- Datum: the front face of an oil-filled housing, on the shaft's axis; distances run into the housing, negative ones into the sea.
- Inside: a lip seal for 17 mm at 2 to 9 mm; two 6003 bearings (17 mm bore) at 10 to 30; a gearmotor's hollow hub from 34 to 62, with a 12 mm bore and a flat 5 mm from the axis that starts at 37.
- Outside: a camera cradle from -25 to -85, 17 mm bore, driven by a 6 mm cross pin at -55, level and square to the flat's normal.
- An 8 mm stop pin crosses the shaft at -5, along the flat's normal. It meets fixed stops 23.8 mm from the axis.
- Duty: turns the cameras 90 degrees up and down; 10 N m, 20 N m at a stall.
- Seawater to 300 m outside, oil inside.
- 12 a year.

Half of this shaft lives in seawater and a rubber lip runs on it, so it is turned from 316 bar. It is 17 mm across, the size of seal, bearings and cradle, and slightly larger from 9 to 30 mm, for the bearings' press fit. In front of that it is a little smaller, so the bearings slide on freely.

A 22 mm collar from 30 to 33.6 mm stops the bearings and stays short of the hub. Behind it a 12 mm end reaches 24 mm into the hub, with a milled flat. This is the weakest place in torsion: 20 N m gives about 59 MPa on the full round, and somewhat more with the flat.

At the stops, 20 / 0.0238 = 840 N bends the shaft 15 mm ahead of the bearings, about 26 MPa. The two pin holes are reamed in a jig, which sets them square to each other and true to the flat.

CAD program (build123d, mm):

```python
"""Tilt shaft."""

from build123d import *

TILT_X = 55
TILT_FLOOR = 34
CRADLE = 60
TILT_FLAT = 4.98
TILT_PIN = (8, 40)
TILT_PIN_Z = -5
X, Y, Z = Vector(1, 0, 0), Vector(0, 1, 0), Vector(0, 0, 1)


def outline(corners, plane=Plane.XY):
    """A sketch through corners, rounded where they have a radius."""
    with BuildSketch(plane) as sketch:
        Polygon(*[c[:2] for c in corners], align=None)
        for x, y, *radius in corners:
            if radius:
                fillet(sketch.vertices().sort_by_distance((x, y, 0))[0], radius[0])
    return sketch.sketch


def section(corners):
    """Half the section (radius, z) of a turned piece."""
    return outline(corners, Plane.XZ)


def spot(origin, z=Z, x=None):
    return Location(Plane(origin=origin, z_dir=z) if x is None else Plane(origin=origin, x_dir=x, z_dir=z))


def cut_hole(corners):
    rim = [(0, 0, 1), (corners[0][0], 0, 1), *[(r, 0, z) for r, z in corners[1:]]]
    add(Solid.revolve(Face(Wire.make_polygon(rim)), 360, Axis.Z), mode=Mode.SUBTRACT)


def bored(d, depth):
    cut_hole([(d / 2, 0), (d / 2, -depth), (0, -depth)])


end, seat, head = -TILT_X - CRADLE / 2, 8.503, TILT_FLOOR - 4
with BuildPart() as shaft:
    revolve(section([(0, end), (7.5, end), (8.48, end + 2), (8.48, 8.5), (seat, 9), (seat, head), (11, head), (11, head + 3.6), (5.98, head + 3.6), (5.98, head + 27.5), (5.5, head + 28), (0, head + 28)]), Axis.Z)
    with Locations((0, TILT_FLAT, head + 6)):
        Box(14, 4, 24, align=(Align.CENTER, Align.MIN, Align.MIN), mode=Mode.SUBTRACT)  # driving flat
    with Locations(spot((9, 0, -TILT_X), X)):
        bored(6, 18)
    with Locations(spot((0, 9, TILT_PIN_Z), Y)):
        bored(TILT_PIN[0], 18)

result = shaft.part
```
